This is the first gear of a small servo's reduction, carried by the motor's shaft. Heights are from the motor's front face.
- Shaft: Ø1 mm, ending at 1.9 mm. A fixed Ø3.5 nose surrounds it up to 0.5 mm.
- Mating wheel: 24 teeth, module 0.3, 25° pressure angle, between 0.8 and 1.3 mm, with its axis 4.5 mm away. Its profile shift will be set to close the mesh.
- Ratio 24 : 7.
- Another wheel passes over the pinion at 2.2 mm.
- Torque: 7.2 mN·m for moments, 1.2 mN·m continuous, in both directions, at up to 26,500 rpm. It must not slip on the shaft.
- Greased, inside a closed case.
- 1,500 needed a year.

Seven teeth at 25° would be undercut, so the profile is shifted by 0.6. That puts the root at Ø1.71 and leaves a ring of only 0.36 mm round the shaft.

There is no room for a key or a screw, so the pinion is pressed on. The bore is reamed to 0.985 mm, 0.015 mm under the shaft. That is 1.5% of strain, well past the elastic limit, so the ring has to yield without cracking. A hardened gear would be at risk. I use 42CrMo4, tempered as sold to about 30 HRC, which still has much harder flanks than brass.

The blank is turned and reamed, and the teeth are hobbed right through. The pinion is 1.3 mm high although the wheel is only 0.5 mm wide: the rest is grip on the shaft. Flush with the shaft's end, it stands 0.1 mm clear of the motor's nose.

The part in CadQuery (millimetres):

```python
"""Motor pinion; z = 0 is its end towards the motor, 0.6 mm above the motor's front face."""

from math import acos, cos, pi, radians, sin, tan
import cadquery as cq

MODULE = 0.3  # the fast meshes would have 0.15 to 0.25, but this is the finest hob
PRESSURE_ANGLE, DEDENDUM = 25, 1.25
COUNT, SHIFT, TIP_D = 7, 0.6, 2.9
BACKLASH = 0.01  # comes off each tooth
MOTOR_PINION_H = 1.3
MOTOR_PINION_BORE = 0.985


def polar(r, angle):
    return r * cos(angle), r * sin(angle)


def involute(angle):
    return tan(angle) - angle


def half_tooth(r):
    """Half the angle that an involute tooth takes at radius r."""
    alpha, pitch_r = radians(PRESSURE_ANGLE), MODULE * COUNT / 2
    roll = acos(min(pitch_r * cos(alpha) / r, 1))
    return (MODULE * (pi / 2 + 2 * SHIFT * tan(alpha)) - BACKLASH) / (2 * pitch_r) + involute(alpha) - involute(roll)


def gear_outline():
    """Involute teeth with round roots, the first on +x."""
    tip, root = TIP_D / 2, MODULE * (COUNT + 2 * (SHIFT - DEDENDUM)) / 2
    foot = max(MODULE * COUNT / 2 * cos(radians(PRESSURE_ANGLE)), root + 0.3 * MODULE)
    middle = (foot + tip) / 2
    foot_half, middle_half, tip_half = [half_tooth(r) for r in (foot, middle, tip)]
    pitch, heel_r = 2 * pi / COUNT, (root + foot) / 2
    heel = foot_half * foot / heel_r
    gear = cq.Workplane("XY").moveTo(*polar(heel_r, -heel))
    for i in range(COUNT):
        a = i * pitch
        gear = (
            gear.lineTo(*polar(foot, a - foot_half))
            .threePointArc(polar(middle, a - middle_half), polar(tip, a - tip_half))
            .threePointArc(polar(tip, a), polar(tip, a + tip_half))
            .threePointArc(polar(middle, a + middle_half), polar(foot, a + foot_half))
            .lineTo(*polar(heel_r, a + heel))
            .threePointArc(polar(root, a + pitch / 2), polar(heel_r, a + pitch - heel))
        )
    return gear.close()


result = (
    gear_outline()
    .circle(MOTOR_PINION_BORE / 2)
    .extrude(MOTOR_PINION_H)
)
```
